A toothed wheel is pressed onto a tree's bark by a coil spring, and this part is the spring's upper abutment. It spans two 12 mm walls with inner faces 76 mm apart. Each wall has an M6 thread, 18 mm deep, in the middle of its top edge, so the threads lie 44 mm each side of the centre. They take M6 × 20 screws. The spring stands centrally between the walls and is 38 mm across. A peg with an 11.8 mm shank, 8 mm long, centres it and has to be fixed in this part. The spring is 122 mm long when free and 100 mm when fitted. It pushes up with at most 1.4 kN, when the wheel's lift presses it to 72 mm. It goes in and out from above when the measuring unit is serviced, outdoors and among bark. One head has one, and 60 heads are built a year.

The abutment must come off to release the spring, so it is a plate held by two screws. S355 is laser-cut to 116 × 44 mm with rounded corners, and drilled 6.6 mm at 44 mm each side for the M6 screws. That leaves 14 mm beyond each screw, enough to cover the walls.

In the middle a 12 mm hole takes the peg's shank, which is welded in. The 8 mm shank ends below the top face of the 10 mm plate and leaves a recess for the weld.

The plate bends between its screws, and the weakest section is at the peg's hole. There the moment is 1,400 N × 88 mm / 4 = 30.8 Nm on a section of 32 × 10 mm. That gives 58 MPa, so the plate hardly yields under the spring. Each screw holds 0.7 kN.

With M6 × 20 screws the plate is not safe to take off. They reach 10 mm into the walls, but the fitted spring is pressed together by 22 mm. When they let go, it still pushes with 1.4 kN × 12 / 50 = 0.34 kN and throws the plate up. So the plate is held by M6 × 40 hexagon screws threaded up to the head (ISO 4017), which reach 30 mm into the walls. In threads 18 mm deep they would stop 12 mm before the plate is tight, so the walls' designer is asked to make the threads 32 mm deep. Socket screws of that length won't do: only 24 mm of them is threaded, and the other 16 mm would jam in the walls before the 10 mm plate is tight. Turned out evenly, the screws then still hold by 8 mm when the spring is slack.

CAD program (CadQuery, mm):

```python
"""Spring bridge."""

import cadquery as cq

NEAR, FAR = -1, 1
SIDES = (NEAR, FAR)

PLAY = 1  # on each side of a hub that turns between two walls
EAR_T = 12
LONG_EYE = 74
LONG_GAP = LONG_EYE + 2 * PLAY
KEEL_HALF = LONG_GAP / 2
SEAT_T = 10
BRIDGE_SCREW_Y = KEEL_HALF + EAR_T / 2

plate = (
    cq.Workplane("XY")
    .box(44, 2 * BRIDGE_SCREW_Y + 28, SEAT_T, centered=(True, True, False))
    .edges("|Z")
    .fillet(8)
    .faces(">Z")
    .workplane(origin=(0, 0, SEAT_T))
    .hole(12)
    .faces(">Z")
    .workplane(origin=(0, 0, SEAT_T))
    .pushPoints([(0, s * BRIDGE_SCREW_Y) for s in SIDES])
    .hole(6.6)  # for M6 x 40 screws threaded up to the head: they hold until the spring is slack
)

result = plate
```
